A lock rod of 4.9 mm diameter drops through a 5 mm hole in the top front bar of a wafer magazine, and the operator needs something on its upper end to pull it out by. With the bar's top face and the hole's axis as zero, the rod's end must stand 4 up when it is home, and this part has to stop it there by landing on the bar; the rod has an M3 thread 5 deep in that end. Two sprung balls hold the rod down, so the pull may reach 15 N, an estimate still to be tested; parts are wiped with isopropanol at 15 to 40 °C, and we build 30 a year.

This knob does two jobs: it takes the pull and it sets how deep the rod stands. It is turned from 6061-T6 bar and anodised.

A socket 5 mm across and 4 deep fits over the rod. With the rod's end against the socket's floor, the knob lands on the bar just when that end stands 4 up. The body is 8.5 in diameter, so a ring 1.75 wide bears on the bar around the hole. A rim of 11 stands out 1.25 all round, 8.5 above the bar, and the fingertips pull under it.

An M3 x 8 screw holds the knob from above: 4 of its length pass through solid metal and 4 go into the rod. Its head sinks into a counterbore 7 x 3. Just under the rim this leaves a wall of only 0.75, but at 15 N it sees 15 / 18.3 = 0.8 MPa.

The model, in CadQuery:

```python
"""Knob."""

import cadquery as cq

CLEAR = {2: 2.4, 2.5: 2.7, 3: 3.4, 4: 4.5}  # clearance holes
ROD_HOLE = 5
KNOB_D, KNOB_H, KNOB_RIM_D, KNOB_RIM_H = 8.5, 11, 11, 2.5
KNOB_CBORE_D, KNOB_CBORE_DEEP = 7, 3
KNOB_SOCKET = 4

knob = (
    cq.Workplane("XY")
    .circle(KNOB_D / 2)
    .extrude(KNOB_H - KNOB_RIM_H)
    .faces(">Z")
    .workplane()
    .circle(KNOB_RIM_D / 2)
    .extrude(KNOB_RIM_H)
    .faces(">Z")
    .workplane()
    .cboreHole(CLEAR[3], KNOB_CBORE_D, KNOB_CBORE_DEEP)
    .faces("<Z")
    .workplane()
    .hole(ROD_HOLE, KNOB_SOCKET)
)

result = knob
```
